Earthed partition in an indoor breaker: operator in front, three 4.76 kV poles behind. 600 a year. Millimetres; x from the middle, y back from the front panel, z up.

- Back face: y 195.
- Truck pan below, z 82: M8 at x ±120, ±225, ±335, z 106.
- Cover above, z 873: M6 at x ±286, y 171.
- Truck gussets, x ±378.5, on 1 mm shims that also earth the wall: M8 at y 130/166, z 122/158.
- Earthing contact behind, for 50 kA over 2 s: M10 at x -164, z 138/182, on a steel pad welded to the wall.
- A shaft crosses both sides at y 150, z 205, in Ø46 bushes adjustable by 1.5 all round; their holders take M8 at y 126.7, z 228.3 and y 173.3, z 181.7.
- Operator: M8 at x ±78, z 150, 262, 590, 720.
- Its springs: M8 at x -168, z 492/568; x -266.5/-133.5, z 262/338; x 33.5, z 242. Its motor: M8 at x 140, z 440/544.
- Housing sides, x ±388.5, on 6 mm spacers over 5 mm barriers that lie against the wall: M8 at y 152, z 250, 440, 794.
- Controls: M5 at x 204/304, z 282/358 and x -332/-268, z 620; two resistors on M3 screws round x -330, z 515/565; an earth screw M5 in the left side, y 125, z 430.
- Poles, x 0 and ±288, hang on two channel beams, 110 high, welded on behind at z 424 and 812. Their bolts, 25 above and below, have Ø35 washers and are tightened from the front.
- Pushrods pass at z 172, needing 44 x 84.
- Fault: 4.3 kN sideways on a pole, 235 behind the wall.

One folded sheet does the parting and the carrying. It is laser cut and bent from 4 mm mild steel, which takes the welds of the beams; it is powder coated after them. The earthing pad and the seats of the gusset shims and of the earth screw are masked, as a coat there would cut the wall off from earth.

The sheet could not hold the poles alone. A fault bends it with 4.3 × 0.235 = 1.0 kN m. Even half of that on a strip 110 high gives 0.5e6 / (110 × 4² / 6) = 1,700 MPa. So the wall serves as the front of two box beams.

Windows of 104 x 88 mm open these boxes to a socket. The washers span 50 + 35 = 85 mm, so they pass with 1.5 mm above and below.

Both sides are folded forward by 79 mm. These flanges stiffen the sheet and take the gussets and the shaft, whose holes are Ø49: the bush plus 1.5 mm all round. Two tabs, 100 mm wide, are folded forward at the top and hold pressed-in M6 nuts for the cover.

CAD program (CadQuery, mm):

```python
"""Back wall. Carries the poles behind and the operator in front"""

import math
import cadquery as cq


def polar(r, degrees, about=(0, 0)):
    return about[0] + r * math.cos(math.radians(degrees)), about[1] + r * math.sin(math.radians(degrees))


def both(points):
    """Each point, left and right of the middle."""
    return [(s * p[0], *p[1:]) for p in points for s in SIDES]


SIDES = (-1, 1)
CLEAR = {3: 3.4, 4: 4.5, 5: 5.5, 6: 6.6, 8: 9, 10: 11, 12: 13.5, 16: 17.5}  # clearance holes, ISO 273 medium
CLINCH_HOLE = 8.7  # for an M6 self-clinching nut
END_PLAY = 0.2
TOP, SKIN = 876, 3
WALL_Y, WALL_T, WALL_X, WALL_FLANGE_Y = 191, 4, 377.5, 116
WALL_BACK = WALL_Y + WALL_T
SIDE_BOLTS = [(152, z) for z in (250, 440, 794)]
TOP_BOLTS_WALL = [(286, 171)]
PAN_LOW, PAN_T = 78, 4
PAN_TOP = PAN_LOW + PAN_T
PAN_BOLTS = both([(120, 106), (225, 106), (335, 106)])
SHOE_AT = (-200, 262, 96)
SHOE_FOOT = (36, 64)
SHOE_BOLTS = [(SHOE_FOOT[0], SHOE_FOOT[1] + s * 22) for s in SIDES]
GUSSET_BOLTS = [(y, z) for y in (130, 166) for z in (122, 158)]
POLE_PITCH = 288
POLES = (-POLE_PITCH, 0, POLE_PITCH)
INSULATOR_Z = (812, 424)
SHEET_BOLTS = [(78, z) for z in (150, 262, 590, 720)]
JACK = (150, 205)
JACK_BOLTS = [polar(33, a, JACK) for a in (135, 315)]
JACK_FLOAT = 1.5
OPENING_X, DASHPOT_X, CLOSING_X = -200, 160, -101.5
CAM = (105, 378)
LATCH_X = 28.5
LATCH_T = 10
LATCH_MID = LATCH_X + LATCH_T / 2
BLOCKER_SEAT = (LATCH_MID, JACK[1] + 37)
MOTOR = (140, 492)
MOTOR_X = 120
MOTOR_FEET = [(MOTOR_X + 20, MOTOR[1] + s * 52) for s in SIDES]
CLOSING_SEAT = (CAM[0], 530)
OPENING_SEAT = (CAM[0], 300)
SWIVEL_X = 42.3
CHEEK_BOLTS = [(24, -38), (24, 38)]
CHEEKS = [(CLOSING_X, CLOSING_SEAT, -1), (OPENING_X, OPENING_SEAT, -1), (OPENING_X, OPENING_SEAT, 1)]
AUX = (JACK[0], 320)
AUX_X = 192
AUX_L = 124
AUX_SCREWS = [(AUX_X + u, AUX[1] + s * 38) for u in (12, AUX_L - 12) for s in SIDES]
RELAY_AT, EARTH_AT = (-300, 620), (WALL_T - WALL_X, 125, 430)
RELAY_SCREWS = [(RELAY_AT[0] + s * 32, RELAY_AT[1]) for s in SIDES]
RESISTORS = [(-330, z) for z in (565, 515)]
RESISTOR_HOLES = [(s * 19.85, s * 10.7) for s in SIDES]
RESISTOR_SCREWS = [(x + u, z + v) for x, z in RESISTORS for u, v in RESISTOR_HOLES]


def cheek_bolts():
    return [(x + s * (SWIVEL_X + END_PLAY + u), seat[1] + v) for x, seat, s in CHEEKS for u, v in CHEEK_BOLTS]


def wall_bolts():
    return PAN_BOLTS + both(SHEET_BOLTS) + cheek_bolts() + MOTOR_FEET + [BLOCKER_SEAT]


def drill(plane, origin, points, d, depth):
    """Pins to cut holes with, from a plane through origin."""
    return cq.Workplane(plane, origin=origin).pushPoints(points).circle(d / 2).extrude(depth)


shoulder = TOP - SKIN - 2 * WALL_T - 1
bend = 2 * WALL_T  # outside radius

wall = (
    cq.Workplane("XY", origin=(0, 0, PAN_TOP))
    .moveTo(WALL_X, WALL_FLANGE_Y)
    .lineTo(WALL_X, WALL_BACK - bend)
    .tangentArcPoint((-bend, bend))
    .lineTo(bend - WALL_X, WALL_BACK)
    .tangentArcPoint((-bend, -bend))
    .lineTo(-WALL_X, WALL_FLANGE_Y)
    .lineTo(WALL_T - WALL_X, WALL_FLANGE_Y)
    .lineTo(WALL_T - WALL_X, WALL_BACK - bend)
    .tangentArcPoint((WALL_T, WALL_T))
    .lineTo(WALL_X - bend, WALL_Y)
    .tangentArcPoint((WALL_T, -WALL_T))
    .lineTo(WALL_X - WALL_T, WALL_FLANGE_Y)
    .close()
    .extrude(shoulder - PAN_TOP)
)

for x, _ in both(TOP_BOLTS_WALL):
    tab = (
        cq.Workplane("YZ", origin=(x, 0, 0))
        .moveTo(WALL_BACK, shoulder)
        .lineTo(WALL_BACK, TOP - SKIN - bend)
        .tangentArcPoint((-bend, bend))
        .lineTo(158, TOP - SKIN)
        .lineTo(158, TOP - SKIN - WALL_T)
        .lineTo(WALL_BACK - bend, TOP - SKIN - WALL_T)
        .tangentArcPoint((WALL_T, -WALL_T))
        .lineTo(WALL_Y, shoulder)
        .close()
        .extrude(50, both=True)
    )
    wall = wall.union(tab)

back = (0, WALL_BACK, 0)
for points, width, height, r in (
    ([(x, 172) for x in POLES], 44, 84, 6),
    ([(x, z) for x in POLES for z in INSULATOR_Z], 104, 88, 16),  # for the insulators' bolts
):
    windows = (
        cq.Workplane("XZ", origin=back)
        .pushPoints(points)
        .rect(width, height)
        .extrude(WALL_T)
        .edges("|Y")
        .fillet(r)
    )
    wall = wall.cut(windows)

for points, d in (
    (wall_bolts(), CLEAR[8]),
    ([(SHOE_AT[0] + u, SHOE_AT[2] + v) for u, v in SHOE_BOLTS], CLEAR[10]),
    (AUX_SCREWS + RELAY_SCREWS, 5),
    (RESISTOR_SCREWS, 3),
    ([(x, JACK[1]) for x in (OPENING_X, DASHPOT_X)], 10),  # hub pins are punched out through these and the pushrods' windows
):
    wall = wall.cut(drill("XZ", back, points, d, WALL_T))

side = (-WALL_X, 0, 0)
wall = (
    wall.cut(drill("XY", (0, 0, TOP - SKIN), both(TOP_BOLTS_WALL), CLINCH_HOLE, -WALL_T))
    .cut(drill("YZ", side, SIDE_BOLTS + GUSSET_BOLTS + JACK_BOLTS, CLEAR[8], 2 * WALL_X))
    .cut(drill("YZ", side, [JACK], 46 + 2 * JACK_FLOAT, 2 * WALL_X))
    .cut(drill("YZ", EARTH_AT, [(0, 0)], 5, -WALL_T))
)

result = wall
```
